A levelling link keeps the robot's load upright, and its lower end needs a fixed point behind the turning frame. That is your part.

Datum: the link's pivot axis, level and across the robot, and the link's middle plane. The link turns on a 40 mm steel pin that must sit firmly in your part. The pin's seat begins 42 mm outboard of the middle plane and needs at least 54 mm of length. The frame offers an upright milled pad that faces backward, 110 mm ahead of the axis. Its four M16 threads form a rectangle 76 high and 72 across, centred 152 mm below the axis and 100 mm outboard of the middle plane. Keep within 170 mm outboard.

The link pulls with up to 12 kN, from 42° behind upright to 85° ahead. It stands outside any cover and gets wet. 300 a year.

The pull comes from many directions and lies beside the part, so it both bends and twists. A solid arm on a flat foot suits that. I cast it in ductile iron, since at 300 a year a pattern costs less than welding and straightening each one.

The face toward the link is flat and lies on the mould's parting plane. All draft runs away from it, and no core is needed. After milling, the arm is 64 mm thick, which gives the pin its full seat in a 40 mm through bore with 16 to 18 mm of iron round it.

The arm is about 75 mm deep and runs down to the foot at a slant. Taking 12 kN on a 150 mm lever, 1.8 kN m / (64 × 75²/6 mm³) is 30 MPa, and the pull's place beside the arm adds some 20 where the arm is solid. At its root, the spot face of the upper screw next to the link runs through it, 28 mm wide, and leaves 8 mm of iron on the link's side and 28 mm on the other. Were only these 36 mm left over the whole depth, the two stresses would be 53 and some 35 MPa. That is about 90 together, against a yield of about 250 for ductile iron, so it holds and hardly gives. The foot is 24 mm thick under the four M16 screws, with spot faces for their heads. The pad and pin faces are milled and the bore is cut in soft jaws, then it is painted.

The model, in CadQuery:

```python
"""Link anchor. X points forward, Y up and Z outboard.

The origin lies on axis 1, the upright axis on which the frame turns, level with the underside of the robot's base.
The link's pivot axis is at X = -60, Y = 987, and its middle plane at Z = 186. The cheeks are the frame's side walls.
"""

import math
import cadquery as cq

SHOULDER = (300, 815)  # axes 2 and 3, from axis 1 and the base's face
REAR_HORN = (-360, 172)  # lower link's pins, from the shoulder and the elbow
LOWER_LINK_Z = 186
DRAFT = 1.5
STOCK = 4
LEAD_IN = 0.8
CLEAR = {3: 3.4, 4: 4.5, 5: 5.5, 6: 6.6, 8: 9, 10: 11, 12: 13.5, 16: 17.5, 20: 22, 24: 26}
LINK_BEARING_BORE = 40
CHEEK_OUT = 345
PIN_FACE = 42

FRAME_PIN = (SHOULDER[0] + REAR_HORN[0], SHOULDER[1] + REAR_HORN[1])


def outline(circles, z=0.0, grow=0.0):
    """A closed wire that runs anticlockwise round circles (x, y, r) and along their tangents."""
    circles = [(x, y, r + grow) for x, y, r in circles]
    normals = [
        math.atan2(b[1] - a[1], b[0] - a[0]) - math.acos((a[2] - b[2]) / math.dist(a[:2], b[:2]))
        for a, b in zip(circles, circles[1:] + circles[:1])
    ]
    path = cq.Workplane("XY", origin=(0, 0, z))
    for k, (x, y, r) in enumerate(circles):
        come, go = normals[k - 1], normals[k]
        sweep = (go - come) % math.tau
        start, middle, finish = [
            (x + r * math.cos(a), y + r * math.sin(a)) for a in (come, come + sweep / 2, go)
        ]
        path = path.lineTo(*start) if k else path.moveTo(*start)
        path = path.threePointArc(middle, finish)
    return path.close().val()


def box_of(x0, x1, y0, y1, r):
    """The circles of a rectangle with round corners."""
    return [(x1 - r, y0 + r, r), (x1 - r, y1 - r, r), (x0 + r, y1 - r, r), (x0 + r, y0 + r, r)]


def slab(circles, z0, z1, edge):
    """An outline raised from z0 to z1, with draft and round edges at its narrow end."""
    shrink = (z1 - z0) * math.tan(math.radians(DRAFT))
    solid = cq.Solid.makeLoft([outline(circles, z0), outline(circles, z1, -shrink)], True)
    return cq.Workplane(obj=solid).faces(">Z").edges().fillet(edge)


CHEEK_SKIN = CHEEK_OUT - 3  # the cheeks' cast faces, below their machined pads
ANCHOR_PAD, ANCHOR_MIDDLE = 50, (835, 286)  # behind the right cheek
ANCHOR_SCREWS = (76, 72)
ANCHOR_FOOT = 24

pin_face_z = LOWER_LINK_Z + PIN_FACE
z0 = pin_face_z - STOCK

skin = slab(
    box_of(ANCHOR_PAD - ANCHOR_FOOT - 6, ANCHOR_PAD + 5.5, 772, 898, 8), z0, CHEEK_SKIN - 1, 3
).union(slab([(*FRAME_PIN, 38), (36, 830, 14), (36, 895, 19)], z0, z0 + 68, 8))

# flat seats against the cheek and at the pin
pad_face = (
    cq.Workplane("YZ", origin=(ANCHOR_PAD, ANCHOR_MIDDLE[0] + 20, ANCHOR_MIDDLE[1]))
    .rect(230, 160)
    .extrude(10)
)
pin_face = (
    cq.Workplane("XY", origin=(-25, 905, pin_face_z))
    .rect(230, 330)
    .extrude(-(STOCK + 1))
)

# screw holes and their spot faces
screw_holes = (
    cq.Workplane("YZ", origin=(ANCHOR_PAD, *ANCHOR_MIDDLE))
    .rarray(*ANCHOR_SCREWS, 2, 2)
    .circle(CLEAR[16] / 2)
    .extrude(-(ANCHOR_FOOT + 1))
)
spot_faces = (
    cq.Workplane("YZ", origin=(ANCHOR_PAD - ANCHOR_FOOT, *ANCHOR_MIDDLE))
    .rarray(*ANCHOR_SCREWS, 2, 2)
    .circle(28 / 2)
    .extrude(-70)
)

# H7 seat with a lead-in
bore = (
    cq.Workplane("XY", origin=(*FRAME_PIN, pin_face_z))
    .circle(LINK_BEARING_BORE / 2)
    .extrude(70)
)

result = (
    skin.cut(pad_face)
    .cut(screw_holes)
    .cut(spot_faces)
    .cut(pin_face)
    .cut(bore)
    .edges(cq.selectors.NearestToPointSelector((*FRAME_PIN, pin_face_z)))
    .chamfer(LEAD_IN)
)
```
